For the toy robot's right hand I need the front half, including the thumb. Take the wrist axis at the forearm's end face as datum: x toward the body, w forward from the split plane, z up.

- Wrist: the forearm has a 7.2 mm hole in a 1.5 mm wall, a chamber at least 10 mm wide up to z 3.6, a rubber ring 5 x 1.5 and a 5.2 mm bore up to z 6.8. The hand spins in it and must resist a 70 N pull.
- Fingers: a block on a steel pin, 2 x 22 mm, along w at x -3.8, z -23.3, centred on the split. Round the pin its front side is at w 8.5. Closed, the fingertips reach x 10.3 and up to z -23; they open downward by 40°. A ring 2 x 1 on the pin must brake them on this side.
- Rear half: a 4.4 mm socket, 0.8 mm deep, at x -4.8, z -10.5, for a 2.2 mm screw.

Yearly need: 100,000.

Finger friction is this half's own task. Round the pin's hole I sink a 4.7 mm seat to w 9.2. With the finger block at 8.5, the ring's 1 mm cord is squeezed into 0.7 mm. The lug that carries the pin has its face at w 8.6, so the block clears it by 0.1 mm.

The thumb is moulded on. It stands between 3.5 and 10.6 mm in front of the split and ends at z -18.8, about 4 mm above the closed fingertips. Two shallow grooves mark its joints.

The wrist is half a peg with a 9.4 mm flange; the rear half brings the other half. Together they catch behind the 7.2 mm hole on 29 mm²; 70 N gives 2.4 MPa. A boss with a 4.1 mm spigot enters the rear half's socket and takes the screw.

All this comes from one injection mould in ABS, with 1.5 mm palm walls.

CAD program (CadQuery, mm):

```python
"""Palm front right. The numbers are the left hand's, with x away from the body; the last step mirrors them."""

import math
import cadquery as cq

THIN = 1.5
DRAFT, RIB_DRAFT = 1.0, 0.7
SHUT_OFF = 3.5  # the sides of a notch in a rim lean so much, because the mould's halves shut on each other there
SEAM = 0.1  # each rim stands back from the split, so that the bosses seat first
SPIGOT = 0.8
SMALL = dict(d=2.2, length=6.5, head=4.2, head_h=1.8, pilot=1.7, boss=4.4, well=4.8, tube=7.0)  # TAPPING 2.2x6.5


def tan(a):
    return math.tan(math.radians(a))


def oblong(u0, u1, v0, v1, r=0):
    return [(u0, v0, r), (u1, v0, r), (u1, v1, r), (u0, v1, r)]


def face(w):
    """The plane at height w in front of the split: u = x, v = z, w forward."""
    return cq.Workplane("XZ", origin=(0, -w, 0))


def outline(work, corners, inset=0.0):
    """A closed wire through corners (u, v, radius), moved in by inset."""
    p = [cq.Vector(c[0], c[1]) for c in corners]
    way = math.copysign(1, sum(a.cross(b).z for a, b in zip(p, p[1:] + p[:1])))
    for i, (a, b, c, corner) in enumerate(zip(p[-1:] + p, p, p[1:] + p[:1], corners)):
        d1, d2 = (b - a).normalized(), (c - b).normalized()
        n1, n2 = (cq.Vector(-d.y, d.x) * way for d in (d1, d2))
        tip = b + (n1 + n2) * (inset / (1 + n1.dot(n2)))
        run = [tip]
        if len(corner) > 2 and corner[2]:
            r = max(corner[2] - inset * math.copysign(1, d1.cross(d2).z * way), 0.15)
            half = math.acos(d1.dot(d2)) / 2
            run = [
                tip - d1 * (r * math.tan(half)),
                tip + (d2 - d1).normalized() * (r * (1 / math.cos(half) - 1)),
                tip + d2 * (r * math.tan(half)),
            ]
        run = [(q.x, q.y) for q in run]
        work = work.lineTo(*run[0]) if i else work.moveTo(*run[0])
        if len(run) > 1:
            work = work.threePointArc(run[1], run[2])
    return work.close()


def slab(corners, levels):
    """An outline lofted through levels (w, inset): a drafted extrusion with chamfers."""
    wires = [outline(face(w), corners, inset).val() for w, inset in levels]
    return cq.Workplane(obj=cq.Solid.makeLoft(wires, True))


def trim(corners, height, inset=0.0, draft=DRAFT):
    """A drafted prism that has its outline at the split."""
    return slab(corners, [(-3, inset - 3 * tan(draft)), (height, inset + height * tan(draft))])


def notch(corners, height):
    """A notch in a rim whose sides lean for the shut-off; at its top it is as wide as a plainly drafted one."""
    return trim(corners, height, -height * (tan(SHUT_OFF) - tan(DRAFT)), SHUT_OFF)


def post(at, d, tip, root, draft=RIB_DRAFT):
    """A round boss, pin or hole of diameter d at its tip that widens toward its root."""
    high = root - tip
    return cq.Solid.makeCone(d / 2, d / 2 + high * tan(draft), high, cq.Vector(at[0], -tip, at[1]), cq.Vector(0, -1, 0))


def bore(at, d, w0, w1):
    return face(w0).moveTo(*at).circle(d / 2).extrude(w1 - w0)


def hole(at, d, mouth, floor):
    """A cored hole of diameter d at its mouth that narrows toward its floor."""
    return post(at, d, mouth, floor, -RIB_DRAFT)


KNUCKLE = (3.8, -23.3)
PIVOT = 5
WRIST_D = 7
WRIST_FLANGE_D = 9.4
PALM = [(7.5, -0.3, 3), (13.2, -12, 7), (10.5, -19.3, 2), (-0.6, -19.3), (-1.3, -11.3, 5), (-7.3, -8.3, 2.5), (-8, -0.3, 2)]
HAND_PLATE, HAND_PLATE_Y = [(8.4, -3.6), (10.6, -4.4), (14.3, -12, 7), (12.5, -16.9), (10.2, -17.6)], 8.2
PALM_LUG = [(9, -16), (7.1, -26.7, 3.2), (0.5, -26.7, 3.2), (0, -16)]
FINGER_ROOM = [(16, -19.7), (-6, -19.7), (-6, -32), (16, -32)]
THUMB = [(-6.2, -3), (-14.8, -6.5, 2), (-15.8, -13.3, 2), (-13.4, -19.2, 1), (-10.6, -18, 1), (-11.5, -13, 1), (-10.8, -9.6, 1), (-5.2, -6.8)]
THUMB_JOINTS = [((-15.6, -8.6), (-10, -10.4)), ((-16, -14.4), (-10.6, -13.4))]  # each groove from the back of the thumb to its inside
PALM_DEPTH, THUMB_Y, FINGER_ROOT_Y, PALM_SCREWS, PIN_D = 11.8, (3.5, 10.6), 8.5, [(4.8, -10.5)], 2
KNUCKLE_PIN, KNUCKLE_GAP = 22, 0.7  # the pin's length; the room of an O-ring 2 x 1


def palm_form(inset):
    return slab(PALM, [(-(2 + inset), inset), (PALM_DEPTH - 2.6 - inset / 2, inset + 0.25), (PALM_DEPTH - inset, inset + 1.3 - 0.3 * inset)])


# wrist peg
neck, flange, tail = WRIST_D / 2, WRIST_FLANGE_D / 2, PIVOT / 2
peg = (
    cq.Workplane("YZ")
    .polyline([(0, -1.2), (neck, -1.2), (neck, 1.8), (flange, 1.85), (flange, 3.2), (tail, 3.3), (tail, 7), (tail - 0.4, 7.4), (0, 7.5)])
    .close()
    .revolve(360, (0, 0, 0), (0, 1, 0))
)

button = outline(
    cq.Workplane(cq.Plane(origin=(KNUCKLE[0], 0, KNUCKLE[1]), xDir=(1, 0, 0), normal=(0, 0, -1))),
    [(0, 10), (2.4, 10), (2.3, PALM_DEPTH + 0.3, 1), (0, PALM_DEPTH + 0.7)],
).revolve(360, (0, 0, 0), (0, 1, 0))

# The lug carries the knuckle pin; its sides lean for the shut-off round the fingers' room.
palm_lug = notch(PALM_LUG, PALM_DEPTH - 0.7)
plate = slab(HAND_PLATE, [(-1.5, 0), (HAND_PLATE_Y - 0.8, 0.2), (HAND_PLATE_Y, 0.8)])

under_thumb = trim(oblong(-18, -8.1, -21, -2), THUMB_Y[0], draft=SHUT_OFF)
thumb = slab(THUMB, [(-1.5, 0), (THUMB_Y[1] - 0.8, 0.2), (THUMB_Y[1], 0.8)]).cut(under_thumb)
for (a, b), (c, d) in THUMB_JOINTS:
    groove = [(a, b - 0.15), (c, d - 0.15), (c, d + 0.15), (a, b + 0.15)]
    thumb = thumb.cut(slab(groove, [(THUMB_Y[1] - 0.5, 0), (THUMB_Y[1] + 0.5, -0.6)]))

# The skin less its room, with the screw bosses standing in it, cut off at the seam.
room = palm_form(THIN)
for at in PALM_SCREWS:
    room = room.cut(post(at, SMALL["boss"], -3, 40))

part = (
    palm_form(0)
    .union(peg)
    .union(palm_lug)
    .union(button)
    .union(plate)
    .union(thumb)
    .cut(face(-20).rect(300, 300).extrude(20 + SEAM))
    .cut(room)
    .cut(trim(FINGER_ROOM, FINGER_ROOT_Y + 0.1))
    .cut(bore(KNUCKLE, PIN_D + 0.05, 0, KNUCKLE_PIN / 2 + 0.15))
)

# Spigots, and pilot holes cored down to the wall.
for at in PALM_SCREWS:
    part = part.union(post(at, SMALL["boss"] - 0.3, -SPIGOT, 0.5, 5))
    part = part.cut(hole(at, SMALL["pilot"] + 0.1, -SPIGOT - 1, PALM_DEPTH - THIN))

part = part.cut(bore(KNUCKLE, 4.7, 5, FINGER_ROOT_Y + KNUCKLE_GAP))  # seat of the friction ring

result = part.mirror("YZ")
```
